The lower corners of our pool robot's side panels hit the pool's wall when it arrives askew: 9.5 kg, and some 8 kg of water inside it, at 0.15 m/s, about 0.2 J. Design the bumper for the right-hand corner, as seen from inside the robot.

The panel is 3.4 mm thick. At its end it turns inward round a 10 mm outer radius and runs 11 mm deep. Measure from its lower edge and its end face. Two 4 mm holes go through the plate, 5.5 mm above the edge, 13 and 20 mm from the end. Behind them, 9 mm is free. The floor lies 35.5 mm under the edge when the robot is set down, and 31.5 mm once its brushes have settled; only soft parts may reach that far.

It must go on without tools or glue and survive chlorine and sun. Two corners of each robot take this hand, so 40,000 a year.

The bumper has to give at each knock and still button through a plate, so it is moulded in TPU, which is tough and stretches over its own barbs. It must be a polyether grade, coloured with carbon black: polyester TPU breaks down in water, and unprotected TPU in the sun.

A band 2.5 mm thick wraps the outside of the corner up to 8 mm above the edge. A ledge of the same thickness runs under the edge, 9 mm deep, so the panel's bare corner never meets the wall. A small pad stands 0.8 mm proud on the face.

Two studs of 4 mm fill the holes. Behind the plate each swells to 5 mm and then tapers to 2.4 mm, so it is pushed through by thumb and holds. Two of them also keep the band from turning.

Two prongs, 3 mm thick, hang from the band. The longer ends 31.5 mm under the panel's edge, where it just meets the floor once the brushes have settled; the other ends 5 mm higher.

CAD program (CadQuery, mm):

```python
"""Right foot. x runs toward the panel's end face, which lies at 208; y is the height above the floor as the robot is set down,
with the panel's lower edge at 35.5; z runs into the robot from the panel's outer face."""

import math
import cadquery as cq

LONG_DRAFT = 0.6  # degrees, on deep walls
NOSE_X = 208
PANEL_T = 3.4
PANEL_Z = 35.5
PANEL_WRAP = 11
FOOT_T, FOOT_X, FOOT_WRAP, PRONG_T = 2.5, (183, 206.5), 9, 3
STUDS, STUD_D = [(188, 41), (195, 41)], 4


def tan(degrees):
    return math.tan(math.radians(degrees))


def blend(*outlines):
    """Straight walls from one polygon of (x, y, z) to the next."""
    wires = [cq.Wire.makePolygon([cq.Vector(*p) for p in points], close=True) for points in outlines]
    return cq.Workplane(obj=cq.Solid.makeLoft(wires, True))


def panel_form(depth, top):
    """The panel's plate with its two ends wrapped round the corners, depth under its face."""
    end = NOSE_X - depth
    flare = (top - depth) * tan(2)
    return (
        cq.Workplane("XZ", origin=(0, PANEL_Z - depth, 0))
        .polyline([(-end, depth), (end, depth), (end + flare, top), (-end - flare, top)])
        .close()
        .extrude(-120)
        .edges("|Y")
        .edges("<Z")
        .fillet(10 - depth)
    )


(x0, x1), top, sole = FOOT_X, PANEL_Z + 8, PANEL_Z - FOOT_T


def band(z):  # behind the prongs the ledge's draft runs toward the core
    low, high = ((run * tan(LONG_DRAFT)) for run in (abs(z + FOOT_T - PRONG_T), FOOT_WRAP - z))
    return [(x0 + low, sole + low, z), (x0 + 60, sole + low, z), (x0 + 60, top - high, z), (x0 + low, top - high, z)]


less = 0.8 * tan(10)
pad = (
    cq.Workplane("XY", origin=(x0 + 9, PANEL_Z + 2, -FOOT_T))
    .placeSketch(
        cq.Sketch().rect(9, 4).vertices().fillet(1),
        cq.Sketch()
        .rect(9 - 2 * less, 4 - 2 * less)
        .vertices()
        .fillet(1 - less)
        .moved(cq.Location(cq.Vector(0, 0, -0.8))),
    )
    .loft(ruled=True)
)

prongs = (
    cq.Workplane("XY", origin=(0, 0, -FOOT_T))
    .polyline([(x0 + 1, sole + 1), (190, 4), (191.5, 4), (197, sole - 4), (206.5, 9), (208, 9), (x1 - 1.5, sole + 1)])
    .close()
    .extrude(PRONG_T)
)

r = STUD_D / 2
stud = (
    cq.Workplane("XZ")
    .polyline([(0, 0), (r, 0), (r, PANEL_T), (r + 0.5, PANEL_T), (r + 0.5, PANEL_T + 0.6), (r - 0.8, PANEL_T + 3), (0, PANEL_T + 3)])
    .close()
    .revolve(360, (0, 0, 0), (0, 1, 0))
)

foot = (
    panel_form(-FOOT_T, PANEL_WRAP)
    .translate((0, -4 * FOOT_T, 0))
    .intersect(blend(*(band(z) for z in (-FOOT_T, PRONG_T - FOOT_T, FOOT_WRAP))))
    .cut(panel_form(0, PANEL_WRAP))
    .union(pad)
    .union(prongs)
)
for x, y in STUDS:
    foot = foot.union(stud.translate((x, y, 0)))

result = foot
```
